Eight M8 screws of class 12.9 clamp a robot's cast aluminium upper arm to the output of its elbow reducer, and friction alone carries the joint's 612 N m peak. Each screw pulls with 24 kN, but the casting should not be pressed with more than about 150 MPa. A part is needed between the heads and the casting. The screws stand on a 66 mm circle, evenly spaced, in a round pocket 88 mm across with a flat floor. In the pocket's centre are a 14 mm post and two M8 grease plugs, 12.5 mm from the middle, which must stay within reach. A cover lies 16 mm above the floor, and the heads are 8 mm high and 13 across. The pocket is dry. 300 a year.

A bare 13 mm head over a 9 mm hole bears on 69 mm², so 24 kN would press the aluminium with about 350 MPa. Eight loose washers would help, but one ring is a single part to fit and cannot be left out under one screw.

The ring is laser-cut from C45, 4 mm thick. The load spreads at about 45° through it, to 21 mm across: 24,000 ÷ 283 mm² = 85 MPa on the casting. The ring is 21.5 mm wide, so it holds that spread. Ring and head together take 12 of the 16 mm under the cover.

Outside it measures 87 mm, which drops into the 88 mm pocket. The 44 mm bore leaves the post and both grease plugs open. Eight 9 mm holes clear the screws; the ring does not have to centre anything.

The model, in FreeCAD:

```python
"""J3 thrust ring."""

import math
import FreeCAD as App
import Part
from FreeCAD import Vector

CLEAR = {3: 3.4, 4: 4.5, 5: 5.5, 6: 6.6, 8: 9, 10: 11, 12: 13.5, 14: 15.5}
J3_REDUCER = {"out_circle": 66, "out_count": 8, "out_screw": 8}  # cycloidal
THRUST_RING = (44, 87, 4)


def polar(r, angle, at=(0, 0)):
    return at[0] + r * math.cos(math.radians(angle)), at[1] + r * math.sin(math.radians(angle))


def ring(d, count, start=0, at=(0, 0)):
    return [polar(d / 2, start + 360 * k / count, at) for k in range(count)]


holes = ring(J3_REDUCER["out_circle"], J3_REDUCER["out_count"])

bore, outside, t = THRUST_RING
washer = Part.makeCylinder(outside / 2, t).cut(Part.makeCylinder(bore / 2, t))
d = CLEAR[J3_REDUCER["out_screw"]]
washer = washer.cut([Part.makeCylinder(d / 2, t, Vector(x, y, 0)) for x, y in holes])

result = washer
Part.show(result)
```
